Lower half of a toy's spring dart launcher. y runs rearward along the drum's axis, from a zero 15 behind its front edge.

- Upper half: radius 16.3 in line with the cradle, 16.8 beside that, side plates to 17.3, y −15 to 25, joined at axis height. Its screw posts, 4.6 across, stand 0.8 below the joint at y 7, 10 each side.
- End pieces: necks 24.8; flanges 27.4 × 1.3, flats 25.6 apart, top and bottom, starting at y −13.4 and 22.1.
- Plunger, 9.8 across, slides from y −10 to 14; its spring bears on the drum at y 14 with 4.8 N.
- Dart tail: 4 across, to y 23.
- Gate: y 15.4 to 17.4, foot 3.6 below the axis, with a peg 2.3 wide that reaches into the gate spring, to 6.4 below, shoulders 5.2 to 7 off the middle and 2.2 above it. Stop it after sinking 2.2.
- Gate spring: 3.8 across, 9.9 long when fitted.
- Cradle, cemented on: 11.4 wide, middle at y −3, radius 16.36, reaching 58° each side of the bottom.
- 100,000 yearly.

During assembly this half is the tray: plunger, springs, gate and end pieces are laid in it from above, and the upper half shuts them in. Every seat is therefore open at the joint. That also lets it be moulded in ABS with a plain two-part mould.

The gate spring stands in a well 4.2 across, with its floor 13.5 below the axis. This gives exactly the 9.9 between floor and gate. Two ribs, 5.4 to 6.6 off the middle, end at the joint. The gate's shoulders land on them after 2.2 mm, so a hard thumb does not crush the spring.

Two rails, bored to 10.1, guide the plunger, and a cross wall at y 14 takes its spring. Grooves at the ends key the flanges.

The screws enter from below in wells that hide their heads and nest over the upper posts. Outside, a smooth band of radius 16.3 is left for the cradle, with 0.06 for cement. Plates at the sides end just above the cradle's tips.

The part in FreeCAD (millimetres):

```python
"""Drum bottom."""

import math
import FreeCAD as App
import Part
from FreeCAD import Vector

WALL = 1.5  # nominal; the drum's sides come to 1.6 to 2.8
RIB_DRAFT = 0.6  # ribs, bosses and bores
RIB = 1.1
PLAY = 0.2  # running clearance of moulded pieces
THROUGH, WELL, POST = 2.6, 4.8, 4.6  # diameters at a screw
WELL_WALL, WELL_FLOOR, NEST = 1.1, 1.6, 0.8  # the post's tip nests in the end of the well


def slope(degrees):
    return math.tan(math.radians(degrees))


def rect(x0, x1, y0, y1, z):
    """A closed rectangular wire at height z."""
    return Part.makePolygon([Vector(x0, y0, z), Vector(x1, y0, z), Vector(x1, y1, z), Vector(x0, y1, z), Vector(x0, y0, z)])


def prism(x0, x1, y0, y1, z0, z1, draft):
    """The rectangle at z0, narrowing toward z1."""
    by = abs(z1 - z0) * slope(draft)
    return Part.makeLoft([rect(x0, x1, y0, y1, z0), rect(x0 + by, x1 - by, y0 + by, y1 - by, z1)], True, True)


def turned(profile, x=0, y=0):
    """A solid of revolution about z through (radius, z) points."""
    section = Part.Face(Part.makePolygon([Vector(r, 0, z) for r, z in profile + profile[:1]]))
    solid = section.revolve(Vector(0, 0, 0), Vector(0, 0, 1), 360)
    solid.rotate(Vector(0, 0, 0), Vector(0, 0, 1), 100)
    solid.translate(Vector(x, y, 0))
    return solid


def peg(x, y, d, z0, z1, draft):
    """A round peg, d across at z0 and narrowing toward z1."""
    return turned([(0, z0), (d / 2, z0), (d / 2 - abs(z1 - z0) * slope(draft), z1), (0, z1)], x, y)


def lying(profile, y=0, way=1):
    """A solid of revolution about the y axis; profile is (radius, distance from y along way)."""
    points = [Vector(-0.6 * way * r, y + way * s, -0.8 * r) for r, s in profile + profile[:1]]
    return Part.Face(Part.makePolygon(points)).revolve(Vector(0, y, 0), Vector(0, way, 0), 360)


def rod(d, s0, s1, y=0):
    return lying([(0, s0), (d / 2, s0), (d / 2, s1), (0, s1)], y)


def hollow(room, features):
    """What is cut from the body of a half shell: all beyond the parting, and its room less the bosses and ribs that stand in it."""
    beyond = Part.makeBox(600, 600, 200, Vector(-300, -300, 0))
    return beyond.fuse(room).cut(features)


def post(x, y, tip, d):
    return peg(x, y, d, tip, -48, -RIB_DRAFT)


def rib(x0, x1, y0, y1):
    return prism(x0, x1, y0, y1, 0, -48, -RIB_DRAFT)


def well_tube(x, y, tip):
    """The outside of a screw well whose end nests over a post with its tip at z = tip."""
    return peg(x, y, WELL + 2 * WELL_WALL, tip + NEST, -48, -RIB_DRAFT)


def well_holes(x, y, tip):
    """Head room, screw hole and nest of a well."""
    return [
        peg(x, y, WELL, tip - WELL_FLOOR, -50, -RIB_DRAFT),
        peg(x, y, THROUGH, tip + 0.5, tip - 3, 0),
        peg(x, y, POST + PLAY, tip, tip + 1.5, -5),
    ]


DRUM_R = 16.3
DRUM_FRONT = -15
DRUM_REAR = 25
DRUM_MOUTH, DRUM_FLANGE, DRUM_SETBACK = 12.4, 13.7, 3  # its origin lies so far behind the middle of the cradle
DRUM_SCREWS = [(10, 7), (-10, 7)]
TAIL_D = 4
TAIL_KNOB = 4.6
DART_TAIL = 22  # loaded and latched
GATE_THICK = 2
GATE_Y = DART_TAIL - TAIL_KNOB - GATE_THICK
GUIDES = [GATE_Y - PLAY - 1.2, GATE_Y + GATE_THICK + PLAY]  # cross walls before and behind the gate; the first seats the spring
PLUNGER_D = 9.8
CRADLE_HALF, SPRING_SEAT = 5.7, -13.5


def drum_room(wall):
    a, b, r = DRUM_FRONT + wall, DRUM_REAR - wall, DRUM_R - wall
    if wall:
        return lying([(0, a - 0.5), (r - 0.9, a), (r - 0.3, a + 0.8), (r - 0.3, b - 0.8), (r - 0.9, b), (0, b + 0.5)])
    c, d = [way * (CRADLE_HALF + 0.1) - DRUM_SETBACK for way in (-1, 1)]  # seat of the cradle
    return lying([
        (0, a - 0.5), (14.8, a), (16, a + 1.2), (16, -12.4), (15.6, -11.9), (15.6, -11.3), (16.8, -10.5),
        (16.8, c - 0.4), (r, c), (r, d), (16.8, d + 0.4), (16.8, 9), (16.1, 9.8),
        (16.1, 19.5), (16.7, 20.2), (16.7, b - 1.5), (15.2, b), (0, b + 0.5),
    ])


def drum_seats():
    """Grooves for the flanges of face and cap; the flanges' flats key them."""
    seats = []
    r = DRUM_MOUTH + 0.1
    for y, way in ((DRUM_FRONT, 1), (DRUM_REAR, -1)):
        groove = lying([
            (0, -2), (r, -2), (r, 1.45), (DRUM_FLANGE + 0.1, 1.55),
            (DRUM_FLANGE + 0.1, 2.95), (r, 3.05), (r, 4.4), (0, 4.4),
        ], y, way)
        seats += groove.common(Part.makeBox(40, 60, 2 * (r + 0.4), Vector(-20, -30, -r - 0.4))).Solids
    return seats


# side plates over the cradle's tips
plates = rod(2 * DRUM_R + 2, -4.6, 4.6, -DRUM_SETBACK).common(Part.makeBox(40, 18, 16.6, Vector(-20, -9, -8.3)))
drum = drum_room(0).fuse(plates.Solids)

# panels round the breech
band = rod(2 * DRUM_R + 0.6, 10.6, 18.8)
panels = []
for x, width in ((8.2, 3), (13.6, 1.6), (-11.2, 3), (-15.2, 1.6)):
    panels += band.common(Part.makeBox(width, 11, 18, Vector(x, 9, -20))).Solids
drum = drum.fuse(panels)

walls = [rib(-17, 17, y, y + 1.2) for y in GUIDES]
walls += [rib(-17, 17, y, y + 3.4) for y in (DRUM_FRONT + 0.8, DRUM_REAR - 4.2)]
walls += [rib(x, x + RIB, DRUM_FRONT + 3, GUIDES[0] + 0.5) for x in (3, -3 - RIB)]  # rails
walls += [rib(x, x + 1.2, GUIDES[0] + 0.5, GUIDES[1] + 0.5) for x in (5.4, -6.6)]
walls += [post(0, GATE_Y + 1, SPRING_SEAT + 3, 6.6)]
bosses = [well_tube(x, y, -NEST) for x, y in DRUM_SCREWS]
holes = [hole for x, y in DRUM_SCREWS for hole in well_holes(x, y, -NEST)]
barrel = lying([
    (0, DRUM_FRONT), (PLUNGER_D / 2 + 0.15, DRUM_FRONT), (PLUNGER_D / 2 + 0.15, GUIDES[0]),
    (TAIL_D / 2 + 0.8, GUIDES[0]), (TAIL_D / 2 + 0.4, GUIDES[0] + 0.4), (TAIL_D / 2 + 0.4, DART_TAIL), (0, DART_TAIL),
])
drum = drum.cut(hollow(drum_room(WALL), walls + bosses).Solids + holes + drum_seats() + [barrel])

# for the button's spring
drum = drum.cut([
    prism(-2.2, 2.2, GATE_Y - 3, GATE_Y + 4.6, SPRING_SEAT + 3, 1, -0.8),
    peg(0, GATE_Y + 1, 4.2, SPRING_SEAT, SPRING_SEAT + 4, 0),
])

result = drum
Part.show(result)
```
